- Links a 3D printer's lead screw to the plate that carries its bed, and works the two end switches of the lift.
- Datum: the screw's axis, and the underside of the nut's flange. The printer's rear wall is 34 behind the axis.
- Nut: flange 22 across and 3.5 thick, body 10.2, M3 threads on a 16 circle. A 1.5 stub of the body points down.
- Bed plate: upright acrylic, 5 thick, its rear face 24 ahead of the axis.
- Switches: plungers face each other, 55 to the side and about 21 behind the axis. At the lowest position the lower tip is 10 under the datum; at the highest the upper tip is level with it. Travel is 100.
- Load: 21 N, bed and print.
- One per printer, 3,000 yearly.

The load is small, so ABS will do, and one moulding can do both jobs.

The nut's flange lies on a 3 mm shelf and is held by two screws from below. Two side walls and a wall against the bed plate, 2.5 thick and 15 high, carry the load across. The nut pulls 24 from that plate, and the two screws sit 4 below the block's upper edge, so they share 21 x 24 / 4 = 126 N, 63 N each. Each gets a pilot right through its boss, 7.3 deep.

For the switches the shelf runs on as a finger, 55 to the side. Its top is level with the nut's seat, and a peg reaches 7 below its underside. That makes 10 in all, as the two plungers ask. A 5 mm rib stiffens the root of the finger. The screw pilots face the plate, across the mould's opening, so a slide forms them.

CAD program (CadQuery, mm):

```python
"""Nut block. Seen from the front, x runs to the right and z up.
y = 0 is the rear wall, 34 behind the screw's axis; z = 0 is the shelf's underside, 3 below the nut's seat."""

import math
import cadquery as cq

M3_CLEAR = 3.3
PILOT = 2.3
DRAFT, FINE_DRAFT, WALL = 1, 0.6, 2.5
MOUNT_T = 3
Z_ROD_F = 34
NUT_BLOCK_W = 28
NUT_BLOCK_PITCH = 21
NUT_BLOCK_UP = 11
LEAD_NUT_BODY = 10.2
LEAD_NUT_CIRCLE = 16
FINGER_X, FINGER_F, FINGER_DROP = 55, 13.5, 7  # works both Z switches
PLATE_F = 58


def pair(pitch, y=0):
    return [(-pitch / 2, y), (pitch / 2, y)]


def rib(x0, x1, y0, y1, height):
    """A rectangular rib or wall with draft, rooted at z = 0."""
    return (
        cq.Workplane("XY")
        .center((x0 + x1) / 2, (y0 + y1) / 2)
        .rect(abs(x1 - x0), abs(y1 - y0))
        .extrude(height, taper=DRAFT)
    )


def boss(point, d, height, draft=DRAFT):
    """A round boss or core pin with draft, rooted at z = 0."""
    tip = d / 2 - height * math.tan(math.radians(draft))
    return cq.Workplane(obj=cq.Solid.makeCone(d / 2, tip, height, cq.Vector(*point, 0)))


nut, side, top = (0, -Z_ROD_F), NUT_BLOCK_W / 2, NUT_BLOCK_UP + 4

finger = (
    cq.Workplane("XY")
    .polyline([
        (8, -Z_ROD_F - 10),
        (FINGER_X + 4, -FINGER_F - 3),
        (FINGER_X + 4, -FINGER_F + 3),
        (FINGER_X - 6, -FINGER_F + 3),
        (8, -Z_ROD_F + 9),
    ])
    .close()
    .extrude(MOUNT_T, taper=DRAFT)
)
stiffener = (
    cq.Workplane("XY", origin=(0, 0, MOUNT_T))
    .polyline([
        (12.5, -Z_ROD_F - 5.5),
        (FINGER_X - 14, -FINGER_F - 9),
        (FINGER_X - 15, -FINGER_F - 7),
        (12.5, -Z_ROD_F - 3.2),
    ])
    .close()
    .extrude(5, taper=DRAFT)
)

block = (
    boss(nut, NUT_BLOCK_W, MOUNT_T)
    .union(rib(-side, side, -Z_ROD_F - 1, -PLATE_F - 1, MOUNT_T))
    .union(finger)
    .union(stiffener)
    .union(rib(FINGER_X - 2.5, FINGER_X + 2.5, -FINGER_F - 2, -FINGER_F + 2, -FINGER_DROP))
    .union(rib(-side, side, -PLATE_F + WALL, -PLATE_F - 1, top))
)
for way in (-1, 1):
    block = block.union(rib(way * side, way * (side - WALL), -Z_ROD_F - 1, -PLATE_F - 1, top))
    block = block.union(rib(way * side, way * (NUT_BLOCK_PITCH / 2 - 3), -PLATE_F + 7.5, -PLATE_F - 1, top))

# flat front face
block = block.cut(
    cq.Workplane("XZ", origin=(0, -PLATE_F, 0)).rect(4 * NUT_BLOCK_W, 4 * top).extrude(5)
)

# screw pilots, from the front
block = block.cut(
    cq.Workplane("XZ", origin=(0, -PLATE_F, NUT_BLOCK_UP))
    .pushPoints(pair(NUT_BLOCK_PITCH))
    .circle(PILOT / 2)
    .extrude(-8)
)

# moulded holes: 3 across at the underside, with a core pin's draft
for point in pair(NUT_BLOCK_PITCH, -PLATE_F + 3.8):
    block = block.cut(boss(point, 3, NUT_BLOCK_UP - 3.5, FINE_DRAFT))

# lead nut and its screws
block = block.cut(
    cq.Workplane("XY").center(*nut).circle((LEAD_NUT_BODY + 0.2) / 2).extrude(MOUNT_T)
)
block = block.cut(
    cq.Workplane("XY")
    .pushPoints([(0, y - Z_ROD_F) for y, _ in pair(LEAD_NUT_CIRCLE)])
    .circle(M3_CLEAR / 2)
    .extrude(MOUNT_T)
)

result = block
```
